- Carries a robot's cargo deck across its hull; three of them share the work.
- Datum: the deck's middle line.
- Each end meets the inner face of a 20 mm square side rail, 352 mm from the datum. The deck sheet lies on top, level with the rails.
- Underneath, a hull bracket on each side takes two M6 bolts from below, at 206 and 238 mm. The deck must come off by these bolts, and the tops of the tubes can't be reached.
- Worst load: the full 1,000 N of cargo over one rail, on one tube.
- Wet, salted cargo. 600 a year.

Cargo at the rail acts 124 mm outside the outer bolt, so the tube bends there with 124 N m. I choose S235 tube, 30 wide, 20 high and 1.5 thick, as high as the rails so the deck sheet lies flat. Less the bolt's hole it keeps about 660 mm³ at its lower face: 187 MPa, against 235 at yield.

The tube is sawn to 704 mm, the distance between the rails, and welded to them and to the sheet.

An M6 thread in a 1.5 mm wall would hold by one and a half turns, and a loose nut can't be reached inside. Each bolt therefore gets a 9 mm hole for a rivet nut, in the lower wall only, so the top stays whole. Before the nuts go in, these four holes also let water out of the closed tube when it is washed for powder coating.

The model, in build123d:

```python
"""Bearer tube. Z runs across the deck, from its middle line; Y is up."""

from build123d import *

DECK_X = 362
RAIL = 20
TUBE_WALL = 1.5
CROSS_W = 30
BRACKET_SCREW_X = (206, 238)
RIVET_NUT_D = 9


def box_tube(w, h, wall, length):
    """Rectangular hollow section, centred along Z."""
    with BuildSketch() as section:
        RectangleRounded(w, h, 1.5 * wall)
        RectangleRounded(w - 2 * wall, h - 2 * wall, 0.5 * wall, mode=Mode.SUBTRACT)
    extrude(section.sketch, length / 2, both=True)


def cross_hole(at, way, d, length=100):
    with Locations(Plane(at, z_dir=way).location):
        Cylinder(d / 2, length, mode=Mode.SUBTRACT)


CROSS_L = 2 * DECK_X - RAIL

with BuildPart() as part:
    box_tube(CROSS_W, RAIL, TUBE_WALL, CROSS_L)
    for x in BRACKET_SCREW_X:
        for s in (1, -1):
            cross_hole((0, -RAIL / 2, s * x), (0, 1, 0), RIVET_NUT_D, 8)

result = part.part
```
